- Closes the right end of an operator console and fixes that end to the machine's frame.
- Datum: the console's lower front corner, on its outer right face; y back, z up.
- The console's skin is 1.5 mm 316L. Its outside runs from (y 0, z 0) up to z 132, slopes at 30 degrees to (131.6, 208), then lies level to y 376 and turns down by 20. Its bends have 1.5 inside radius.
- Below is a 38 mm square frame tube, flush with the outer face. M6 screws come up through it at y 80 and 280, 19 in from that face, and are tightened from below alone.
- An M4 earth screw passes through the end at y 324, z 24, with its ring terminal inside.
- Load: half of about 14 kg with monitor, 14 × 9.81 / 2 = 69 N.
- The end is in sight and gets wiped down. 25 a year.

A console end that is also its foot can be one piece of sheet with one bend. I cut it from 1.5 mm 316L, the skin's own material and gauge, so the seam welds evenly and polishes to one surface.

The upright part follows the inside of the skin: 373 deep and 206.5 high at the back. Its three upper corners have a radius of 2, which clears the skin's 1.5 mm inside bends.

The foot turns inward by 32 and lies on the frame tube. It has two 8.7 mm holes for M6 clinch nuts, 19 from the outer face and so over the tube's middle. Pressed-in nuts cannot turn, so the screws can be tightened from below alone. With 69 N to carry, the foot needs no stiffener.

A 4.5 mm hole at y 324 takes the earth screw. At 24 up, it leaves the ring terminal clear of the foot.

The part in FreeCAD (millimetres):

```python
"""Right cheek."""

import math
import FreeCAD as App
import Part
from FreeCAD import Vector

UP = Vector(0, 0, 1)
RIGHT = Vector(1, 0, 0)
BACK = Vector(0, 1, 0)
CLEAR = {3: 3.4, 4: 4.5, 5: 5.5, 6: 6.6, 8: 9, 10: 11, 12: 12.5, 16: 16.5, 22: 22.3}  # holes for screws and panel threads
CLINCH_HOLE = {4: 5.4, 6: 8.7}
SHEET = 1.5
FRAME_Z = 886
TUBE = 38
MID = TUBE / 2
CONSOLE_D = 376
CONSOLE_LIP = 132
CONSOLE_H = 208
SLOPE = 30
KNEE_Y = (CONSOLE_H - CONSOLE_LIP) / math.tan(math.radians(SLOPE))
CONSOLE_BOLT_Y = (80, 280)
CHEEK_FOOT = 32
EARTH_STUD = (324, 910)  # y, z


def outline_of(points, across, up):
    """A polygon; a third number rounds that corner."""
    corners = [across * p[0] + up * p[1] for p in points]
    starts, ends, arcs = [], [], []
    for i, point in enumerate(points):
        corner = corners[i]
        if len(point) == 2:
            starts.append(corner)
            ends.append(corner)
            continue
        radius = point[2]
        before = (corners[i - 1] - corner).normalize()
        after = (corners[(i + 1) % len(corners)] - corner).normalize()
        half = before.getAngle(after) / 2
        setback = radius / math.tan(half)
        middle = corner + (before + after).normalize() * (radius / math.sin(half) - radius)
        starts.append(corner + before * setback)
        ends.append(corner + after * setback)
        arcs.append((i, Part.Arc(starts[i], middle, ends[i]).toShape()))
    arcs = dict(arcs)
    edges = []
    for i in range(len(points)):
        edges.append(Part.LineSegment(ends[i - 1], starts[i]).toShape())
        if i in arcs:
            edges.append(arcs[i])
    return Part.Face(Part.Wire(edges))


def console_cheek(bolt_in):
    """The left-hand blank: it fits inside the skin, and its foot turns inward."""
    shift = SHEET * math.tan(math.radians(SLOPE / 2)), SHEET * math.tan(math.radians(45 - SLOPE / 2))
    inside = [(SHEET, 0), (CONSOLE_D - SHEET, 0), (CONSOLE_D - SHEET, CONSOLE_H - SHEET, 2), (KNEE_Y + shift[0], CONSOLE_H - SHEET, 2), (SHEET, CONSOLE_LIP - shift[1], 2)]
    # Bent sheet, inside radius one thickness
    bent = [(0, CONSOLE_H), (0, 0, 2 * SHEET), (CHEEK_FOOT, 0), (CHEEK_FOOT, SHEET), (SHEET, SHEET, SHEET), (SHEET, CONSOLE_H)]
    sheet = outline_of(bent, RIGHT, UP).extrude(BACK * CONSOLE_D)
    blank = sheet.common(outline_of(inside, BACK, UP).extrude(RIGHT * CHEEK_FOOT))
    for y in CONSOLE_BOLT_Y:
        blank = blank.cut(Part.makeCylinder(CLINCH_HOLE[6] / 2, 3 * SHEET, Vector(bolt_in, y, -SHEET), UP))
    return blank


cheek = console_cheek(MID)
cheek = cheek.cut(Part.makeCylinder(CLEAR[4] / 2, 3 * SHEET, Vector(-SHEET, EARTH_STUD[0], EARTH_STUD[1] - FRAME_Z), RIGHT))

result = cheek.mirror(Vector(0, 0, 0), RIGHT)
Part.show(result)
```
